One small servo shuts both jaws of an asparagus harvester's hand. This part turns with the servo's horn and drives two links. Forty a year.

The datum is the servo's axis and the horn's face.
- Horn: 20.5 mm across, eight M2 threads, evenly spaced on a 16 mm circle.
- A plate surrounds the horn with a 21.2 mm hole, up to 2 mm above the datum.
- Two 4 mm steel pins, pressed in, stand on a 4.5 mm radius, 145 degrees apart. Their shoulders sit 7 mm above the datum and their shanks go 3.8 mm down.
- The links are 3 mm thick and run 0.1 mm above the shoulders.

It turns 120 degrees back and forth for every spear. If the jaws jam, the servo stalls at 4.1 N m and a link pulls with 830 N. The hand hangs at the end of a long arm, so keep it light. Sap and water get on it.

The jam load decides the metal. The pull of 830 N acts 1.6 mm above the pin's shoulder and tilts the shank in its hole. On a 4 x 3.8 mm seat that gives 55 MPa of direct pressure and about 300 more from the tilt. 6061 would yield near 275 MPa; 7075-T6 holds to about 500. Steel would also do, at nearly three times the mass.

The disc is 20.5 mm across, like the horn, and turns freely in the plate's hole. It needs its full 7 mm of height only under the pins, so a bar 10 mm wide stays there and both sides are milled down to 3 mm. That saves mass and makes room for four M2 screw heads, about 0.5 mm clear of the bar. They use the horn threads that lie 22.5 degrees either side of the line across the bar.

The pin holes are 3.97 mm for the press fit. Black anodising guards against sap.

The part in build123d (millimetres):

```python
"""Grip crank."""

import math
from build123d import *

SIDES = (-1, 1)  # right, left
CLEAR = {2: 2.2, 2.5: 2.7, 3: 3.4, 4: 4.5, 5: 5.5, 6: 6.6, 8: 9}  # clearance holes
SMALL = dict(length=46.5, width=28.5, thick=34, head=11.25, horn=20.5, proud=2, screw=2, circle=16, sides=((-4, -28), 12), foot=(16, 12), corners=((8, -32), 22))
HAND_Z = SMALL["thick"] / 2
HAND_PLATE_T = 4
BUSH_FLANGE = (10, 1)
BLADE_SPRING = (8, 5.3, 1.8)  # a spring elsewhere in the hand; it does not shape this part
JAW_Z, BLADE_Z = (HAND_Z + HAND_PLATE_T + gap for gap in (BUSH_FLANGE[1], BLADE_SPRING[2]))  # JAW_Z: from the servo's middle up to the jaws' levers, over which the links run; BLADE_Z is not used here
CRANK_R = 4.5
LEVER_T = 4
CRANK_W = 10
CRANK_FLOOR = 3
CRANK_SPREAD = 145
CRANK_Z, LINK_Z = HAND_Z + SMALL["proud"], JAW_Z + LEVER_T
CRANK_T = LINK_Z - CRANK_Z
LINK_PIN = 4
LINK_PIN_HOLE = LINK_PIN - 0.03


def radial(r, angle, about=(0, 0)):
    return (about[0] + r * math.cos(math.radians(angle)), about[1] + r * math.sin(math.radians(angle)))


def about(size, middle=0):
    return (middle - size / 2, middle + size / 2)


def block(x, y, z, mode=Mode.ADD):
    with Locations((min(x), min(y), min(z))):
        Box(abs(x[1] - x[0]), abs(y[1] - y[0]), abs(z[1] - z[0]), align=Align.MIN, mode=mode)


def pierce(d, points):
    """Round holes in a sketch."""
    with Locations(*points):
        Circle(d / 2, mode=Mode.SUBTRACT)


HORN_CLOCK = 22.5  # the grip horn's holes lie either side of the crank's middle
CRANK_SCREWS = [radial(SMALL["circle"] / 2, turn + s * HORN_CLOCK) for turn in (0, 180) for s in SIDES]
CRANK_HOLES = [radial(CRANK_R, s * CRANK_SPREAD / 2) for s in SIDES]

with BuildPart() as crank:
    with BuildSketch():
        Circle(SMALL["horn"] / 2)
        pierce(LINK_PIN_HOLE, CRANK_HOLES)
        pierce(CLEAR[2], CRANK_SCREWS)
    extrude(amount=CRANK_T)
    for s in SIDES:
        block((s * CRANK_W / 2, s * SMALL["horn"]), about(SMALL["horn"]), (CRANK_FLOOR, CRANK_T), Mode.SUBTRACT)

result = crank.part
```
